A fixed 19.98 mm axle has to be held square in a thin-walled steel side rail, and its wheel bearings need firm faces to be clamped against. From the track's middle plane, the rail's two 2 mm walls have their outer faces at 11 and 31 mm, with a 25 mm hole through both; a middle bearing's inner ring, 23.8 mm across, ends at 9.5 mm, and an outer bearing's inner ring, 27 mm across, starts at 35 mm. An outer wheel can press with 1.33 kN at 48 mm; the place is wet and gritty, two of these must line up on each axle, and 3,600 are needed a year.

The walls are too thin to hold an axle, so the bush spans both of them and is welded in. S235 welds easily, and the load is small for it.

Turned from bar, the body is 24.9 mm, an easy fit in the hole. A 26 mm collar stops on the rail's outer face and stands 4 mm proud, which gives the weld a place clear of the bearing face. Welding pulls the bush out of line. It is therefore made long, with a small bore; afterwards both ends are faced and the pair on an axle is reamed to 20 mm in one pass.

Finished, it runs from 9.55 to 35 mm. The 0.05 mm at the inner end lets the middle wheel's stack slip in before the axle screws draw it tight. The inner nose is 23.5 mm across and the outer face 25 mm, so neither touches an outer ring.

The model, in OpenSCAD:

```openscad
// Axle bush.
// Passes through a rail and is welded round its collar, which stands 4 mm proud of it;
// then both ends are faced, and it is reamed in line with its fellow.
// z = 0 is the finished inner nose, 9.55 mm from the track's middle plane,
// and z runs away from that plane.

$fn = 96;

RAIL_W = 20;
RAIL_OUT = 21;
BUSH_D = 24.9;
BUSH_COLLAR = 26;
BUSH_NOSE = 23.5;
MIDDLE_BEARING = [20, 32, 7];
AXLE_BORE = 20;
SPACER_L = 5;
STACK_IN = 35;
MIDDLE_OUT = MIDDLE_BEARING[2] + SPACER_L / 2;
NOSE_OUT = MIDDLE_OUT + 0.05;  // play for the middle wheel to go in; the axle screws draw the rails up to it
LEAD = 0.5;

BUSH_L = STACK_IN - NOSE_OUT;
COLLAR_Z = RAIL_OUT + RAIL_W / 2 - NOSE_OUT;

module axle_bush() {
    bore = AXLE_BORE / 2;
    // the section's points are [radius, height]
    rotate_extrude()
        polygon([
            [bore + LEAD, 0],
            [BUSH_NOSE / 2, 0],
            [BUSH_D / 2, 1],
            [BUSH_D / 2, COLLAR_Z],
            [BUSH_COLLAR / 2, COLLAR_Z],
            [BUSH_COLLAR / 2, BUSH_L - LEAD],
            [BUSH_COLLAR / 2 - LEAD, BUSH_L],
            [bore + LEAD, BUSH_L],
            [bore, BUSH_L - LEAD],
            [bore, LEAD]
        ]);
}

axle_bush();
```
